When a disinfection robot backs onto its charging dock, the dock's stop should meet something softer than painted steel. The place is the robot's flat rear wall, centred 154 mm above the floor, where two screw heads 5.7 mm across and 1.65 mm high stand out 46 mm to each side of the middle and must not touch the dock. Below, the charging unit reaches up to 129 mm; from 161 mm up the wall has an opening 78 mm wide, and an infrared receiver looks out of it above 170 mm. The robot arrives at a crawl and then presses with at most 115 N. The wall is wiped with disinfectant and gets stray UV-C. One per robot, 200 a year.

The screw heads set the thickness. At 2 mm the strip stands 0.35 mm proud of them, and two 6 mm holes let them sink in. Pressed with 115 N over its 1,680 mm², it sees only 0.07 MPa and gives by a few hundredths of a millimetre, so the heads stay clear.

EPDM is chosen over natural rubber because it withstands disinfectant, ozone and UV. The strip is cut by laser from flat sheet, which needs no mould, and glued to the wall.

It is 102 mm long, enough to take in both screws with 2 mm of rubber beyond each hole, and 17 mm high, so it ends at 162.5 mm: it laps 1.5 mm over the opening but stays below the receiver's view. Corners of 1.5 mm radius are less easily peeled by a cloth. It is a contact pad for a slow arrival and could not absorb a fast one.

The part in build123d (millimetres):

```python
"""Dock buffer. The origin is the middle of the glued face, 154 mm above the floor; y points up and z out from the wall."""

from build123d import *

def pair(x, y):
    return [(-x, y), (x, y)]


WINDOW_SCREWS = pair(46, 208) + pair(46, 154)
BUFFER_W, BUFFER_H, BUFFER_T, BUFFER_Z = 102, 17, 2, 154


def spots(places, d):
    """Circles of one diameter."""
    with BuildSketch() as circles:
        with Locations(*places):
            Circle(d / 2)
    return circles.sketch


def shifted(at, places):
    return [(at[0] + x, at[1] + y) for x, y in places]


with BuildPart() as strip:
    with BuildSketch():
        RectangleRounded(BUFFER_W, BUFFER_H, 1.5)
        add(spots(shifted((0, -BUFFER_Z), WINDOW_SCREWS[2:]), 6), mode=Mode.SUBTRACT)
    extrude(amount=BUFFER_T)

result = strip.part
```
